This part closes the bottom of a sideboard cabinet and carries tableware. It is lowered from above into a welded steel frame whose posts already stand.

Positions are from the centre of the frame, x along it and y toward the back.

- Frame: 1980 × 380 mm outside, of 20 mm square tube with 2 mm corner radii. The part rests on its upper faces.
- Cross members underneath at x = 0, ±490 and ±980 mm.
- Posts, 20 mm square, centred at x = ±980, y = ±180 mm.
- An upright, 20 mm square, centred at x = 0, y = −180 mm.
- Shut doors pass 6 mm above the frame's upper face; keep 4 mm clear.
- Load: 20 kg spread over either half, with 5 mm of sag at most.
- Mass: 7 kg at most.
- Wiped with a damp cloth; 300 a year.

The doors leave only 2 mm of height to use, so the floor is a flat sheet with no turned-up edge. I choose 1 mm DC01 steel, laser cut, stitch welded to the rails and powder coated. It weighs 5.8 kg; 2 mm sheet would weigh 11.6 kg and break the limit.

The cross members divide it into fields 470 × 340 mm. With 10 kg on each of two fields, I estimate about 1 mm of sag if the welds hold the edges flat. That is to be tested.

The outline is 1976 × 376 mm. It stops 2 mm inside the frame's faces, where the tubes' rounded corners begin, so the edge lies on flat metal. The four corners and the middle of the front are notched for the posts and upright, with 1.5 mm of play on each side so that the sheet drops past them.

CAD program (CadQuery, mm):

```python
"""Floor."""

import cadquery as cq

TUBE = 20
FRAME_TUBE = (TUBE, TUBE, 1.2, 2)
DECK_T = 1
CORNER_R = FRAME_TUBE[3]  # the floor stops where a tube's corner begins
PLAY = 1.5  # between a sheet and the welded tubes that it drops past
FRAME_L = 1980
FRAME_D = 380
POST_X, POST_Y = (FRAME_L - TUBE) / 2, (FRAME_D - TUBE) / 2

notch = TUBE + 2 * PLAY
notches = (
    cq.Workplane("XY")
    .pushPoints(
        [
            (-POST_X, -POST_Y),
            (-POST_X, POST_Y),
            (POST_X, -POST_Y),
            (POST_X, POST_Y),
            (0, -POST_Y),
        ]
    )
    .rect(notch, notch)
    .extrude(DECK_T)
)
floor = (
    cq.Workplane("XY")
    .rect(FRAME_L - 2 * CORNER_R, FRAME_D - 2 * CORNER_R)
    .extrude(DECK_T)
    .cut(notches)
)

result = floor
```
